A small gear motor turns a fly trap's acetal wheel through this gear. Take z = 0 at the shoulder on the motor's shaft, up positive; sizes in mm.

The shaft is 6 across with a flat 2.4 from its axis, and ends at z 7.4. The gear must stay on it without a screw. The wheel has 80 teeth, module 1, 20° pressure angle, with its axis 50 away and its teeth from z 0.3 to 5.1. The wheel turns once for four turns of the motor. Tooth backlash for the pair is 0.3. A fixed wall crosses over the mesh at z 6.4, between 9 and 10.3 from the shaft's axis. Elsewhere there is room up to z 10.

The shaft makes about 4 rpm, all day. It normally gives 13 N mm at most, but 0.3 N m when the trap is blocked. We need 200,000 a year.

The ratio asks for 20 teeth, a pitch radius of 10 mm. A stall puts 300 / 10 = 30 N on them. Over the 4.8 mm of shared face, with a form factor of 0.32, that is 30 / (1 × 4.8 × 0.32) = 20 MPa, which nylon carries. PA6 also runs quietly and with little wear against acetal.

The teeth are 5.8 mm wide, so they overlap the wheel at both faces and still pass 0.6 mm under the wall. Only the hub goes higher, to 9.2 mm, where the room allows it. That gives a bore 7.7 mm deep, which takes the whole shaft.

The bore is a D, 0.04 mm tight on each side: the flat drives and the press fit holds. A chamfer at its mouth starts the shaft.

The body is cored between hub and rim, with a 1.5 mm web, so that it cools evenly in the injection mould and the teeth stay round.

The model, in CadQuery:

```python
"""Pinion."""

import math
import cadquery as cq

WALL = 1.5
MODULE, DEDENDUM, BACKLASH = 1, 1.45, 0.3  # 20 degree involute teeth
PINION_TEETH = 20
PINION_W = 5.8
PINION_H = 9.2
GRIP = 0.04
SHAFT_D = 6
SHAFT_FLAT = 2.4


def polar(r, angle):
    return r * math.cos(math.radians(angle)), r * math.sin(math.radians(angle))


def turned(*points):
    """A section (r, z) revolved about z."""
    return cq.Workplane("XZ").polyline(points).close().revolve(360, (0, 0, 0), (0, 1, 0))


def gear(teeth):
    """Involute outline with a tooth on +x."""
    pitch = MODULE * teeth / 2
    base, root, tip = pitch * math.cos(math.radians(20)), pitch - DEDENDUM * MODULE, pitch + MODULE

    def involute(r):
        return math.tan(math.acos(base / r)) - math.acos(base / r)

    def half(r):
        return math.degrees((math.pi * MODULE - BACKLASH) / 4 / pitch + involute(pitch) - involute(max(r, base)))

    outline = cq.Workplane("XY").moveTo(*polar(root, -half(root)))
    for k in range(teeth):
        middle = 360 * k / teeth
        outline = (
            outline.threePointArc(polar(pitch, middle - half(pitch)), polar(tip, middle - half(tip)))
            .lineTo(*polar(tip, middle + half(tip)))
            .threePointArc(polar(pitch, middle + half(pitch)), polar(root, middle + half(root)))
            .lineTo(*polar(root, middle + 360 / teeth - half(root)))
        )
    return outline.close()


def d_section(d, flat, play=0):
    """A round with a flat on +x."""
    r, x = d / 2 + play, flat + play
    y = math.sqrt(r**2 - x**2)
    return cq.Workplane("XY").moveTo(x, -y).lineTo(x, y).threePointArc((-r, 0), (x, -y)).close()


hub, rim, web = SHAFT_D / 2 + 1.6, MODULE * PINION_TEETH / 2 - 3.2, PINION_W - WALL
boss = turned((0, PINION_W), (hub, PINION_W), (hub - 0.1, PINION_H), (0, PINION_H)).faces(">Z").edges().fillet(1)
pinion = (
    gear(PINION_TEETH)
    .extrude(PINION_W)
    .cut(turned((hub, 0), (rim, 0), (rim - 0.1, web), (hub + 0.1, web)))
    .union(boss)
    .cut(d_section(SHAFT_D, SHAFT_FLAT, -GRIP).extrude(PINION_H - WALL))
    .edges(cq.selectors.BoxSelector((-4, -4, -0.1), (4, 4, 0.1), boundingbox=True))
    .chamfer(0.4)
)

result = pinion
```
